The gazebo's frame has hinged corners until something stops it from swaying. Design the diagonal for the left-hand post, seen from outside.

The post is 140 mm square cedar, its edges chamfered by 3 mm. The beam, 30 mm thick and 120 mm high, is bolted to the post's outer face, so the beam's inner face and the post's outer face lie in one plane. Datum: the point in that plane where the post's inner edge meets the beam's underside. Along the beam, another fitting begins 770 mm from there. People walk underneath, so stay near the corner.

The beam's mid-height is 2,060 mm above the floor, and wind pushes each post head with 200 N, from either side. The part must therefore push and pull. It should match the timber around it, be fitted with hand tools, and last outdoors. Yearly number: 8,000.

At 45° the brace loads post and beam alike. Its centre line meets the post 384 mm below the beam's middle, so it takes at most 200 × 2,060 / 384 = 1.1 kN sideways, 1.5 kN along its length.

It is cedar, 30 × 100 mm, with the grain along it. The shared plane runs through the middle of its thickness. I rout 15 mm off the back at the post and 15 mm off the front at the beam, so it laps in front of one and behind the other. The rebates leave straight shoulders 141 mm long. The post's chamfer leaves 12 mm of the lower one's 15 mm depth to bear, so in compression it presses with 1,100 / (12 × 141) = 0.65 MPa, and the upper one with less, while the screws stop the brace from sliding along the post and the beam.

In tension two screws at each end do all the work. The 9 mm holes, for 8 mm screws, are 65 mm apart and at least 20 mm from any edge. A 35 mm screw enters the wood behind by only 18 mm, so the pull needs a test.

The lap on the post is 45 mm wide. The top stops 10 mm below the beam's top.

The model, in CadQuery:

```python
"""Brace left.

The origin is on the post's inner edge, in the shared plane, 395 mm below the datum; z points outside.
The part is drawn turned 45 degrees clockwise from its place, so that the grain runs along x.
"""

from math import radians, sin
import cadquery as cq

BEAM_Z = 2000
BEAM_H = 120
BEAM_T = 30
BRACE_Z, BRACE_W, BRACE_LAP, BRACE_ANGLE, BRACE_SCREW_X, BRACE_SCREW_Z, BRACE_PITCH = 1605, 100, 45, 45, 20, 25, 65
BRACE_RISE, BRACE_SCREW_TOP = 505, 350
M8_HOLE = 9
BEAM_MID = BEAM_Z + BEAM_H / 2
BRACE_SPAN = BRACE_W / sin(radians(BRACE_ANGLE))
BRACE_LOW = [(-BRACE_SCREW_X, BRACE_SCREW_Z + i * BRACE_PITCH) for i in range(2)]
BRACE_HIGH = [(BRACE_SCREW_TOP + i * BRACE_PITCH, BEAM_MID - BRACE_Z) for i in range(2)]

end, under = BRACE_RISE - BRACE_LAP, BEAM_Z - BRACE_Z

brace = (
    cq.Workplane("XY")
    .polyline([(-BRACE_LAP, 0), (0, 0), (end, end), (end, BRACE_RISE), (BRACE_RISE - BRACE_SPAN, BRACE_RISE),
               (-BRACE_LAP, BRACE_SPAN - BRACE_LAP)])
    .close()
    .extrude(BEAM_T / 2, both=True)
)
low_lap = (
    cq.Workplane("XY")
    .box(BRACE_RISE, BRACE_RISE, BEAM_T, centered=False)
    .translate((-BRACE_RISE, 0, -BEAM_T))
)
high_lap = (
    cq.Workplane("XY")
    .box(BRACE_RISE, BRACE_RISE, BEAM_T, centered=False)
    .translate((0, under, 0))
)
holes = (
    cq.Workplane("XY")
    .pushPoints(BRACE_LOW + BRACE_HIGH)
    .circle(M8_HOLE / 2)
    .extrude(BEAM_T, both=True)
)

result = (
    brace.cut(low_lap)
    .cut(high_lap)
    .cut(holes)
    .rotate((0, 0, 0), (0, 0, 1), -BRACE_ANGLE)
)
```
